A robot wears its cap slightly askew and tips it to greet people. One upright piece on the head holds the two cheeks on which the cap pivots. Datum: middle of its foot on the head's upper face, x to the left, z up, in mm.

- The head's top is 2.5 thick, with slots 10.2 × 2.7 at x = ±18.
- The cap's axis passes 8 behind this piece's mid-plane, over x = 1.5 at z = 9, and rises 4.5° to the left.
- The cheeks are 5 thick. Their inner faces are 35.7 to each side of that point, measured along the axis. Each has a slot 2.7 wide and 5.2 high, centred 8 ahead of the axis and level with it.
- The cap's inner faces are 82 apart. Above the axis 14 is free.
- If the cap is held while its drive stalls, allow the drive's full push of 13 N on the pivots.
- Joints are glued. Fifty are needed a year.

The slant is built into the outline: the foot is level, the upper edge follows the axis at 4.5° and both ends stand square to it. The cheeks then need no angle of their own, and a flat piece of laser-cut 2.5 mm card sets the whole cap askew.

Each end has a tongue 5 mm high and 5 mm long, which fills the cheek's slot. Shoulders 71.4 mm apart set the cheeks' spacing. Over the tongues the bar is 81.4 mm, so 0.3 mm remains to the cap on each side.

The 13 N acts 8 mm behind the bar and bends its foot with 104 N·mm. Two tabs of 10 × 2.5 mm would take that alone at 5 MPa; the glued foot beside them shares it.

The bar rises 5.5 mm above the axis. An arch 24 mm wide and 8 mm high is cut from the foot, with at least 5.4 mm of card left over it.

The part in CadQuery (millimetres):

```python
"""Cap bar, drawn flat: x to the left, y up from the head's upper face (the brief's z), z forward from the bar's rear face."""

import cadquery as cq

T = 2.5  # panels
PLY = 1.5  # the cap's box and the plies that screws hold in
BODY_Z, BODY_H, HEAD_H = 58, 40, 35
SEAM_Z = BODY_Z + BODY_H
CROWN_Z = SEAM_Z + HEAD_H
CAP_W = 85
CAP_H = 38
CAP_ASKEW = 4.5
CAP_AXIS = (1.5, 31, 142)  # a point on the cap's axis, in the whole robot's coordinates: x to the left, y to the rear, z up from the ground
CAP_PLAY = 0.3
CHEEK_PLIES = 2
CHEEK_X = CAP_W / 2 - PLY - CAP_PLAY - CHEEK_PLIES * T  # a cheek's inner face
CHEEK_R = 5.5
CHEEK_SLOT = 5
BAR_TAB, BAR_TAB_PITCH, BAR_ARCH = 10, 36, (24, 8)

tongues = cq.Workplane("XY").rect(2 * (CHEEK_X + CHEEK_PLIES * T), CHEEK_SLOT).extrude(T)
arch = cq.Workplane("XY").rect(BAR_ARCH[0], 2 * BAR_ARCH[1]).extrude(T).edges("|Z").fillet(T)
tabs = (
    cq.Workplane("XY")
    .pushPoints([(-BAR_TAB_PITCH / 2, -T / 2), (BAR_TAB_PITCH / 2, -T / 2)])
    .rect(BAR_TAB, T)
    .extrude(T)
)

panel = (
    cq.Workplane("XY")
    .center(0, -CHEEK_R)
    .rect(2 * CHEEK_X, 4 * CHEEK_R)
    .extrude(T)
    .union(tongues)
    .rotate((0, 0, 0), (0, 0, 1), CAP_ASKEW)
    .translate((CAP_AXIS[0], CAP_AXIS[2] - CROWN_Z, 0))
    .intersect(cq.Workplane("XY").box(CAP_W, CAP_H, T, centered=(True, False, False)))
    .cut(arch)
    .union(tabs)
)

result = panel
```
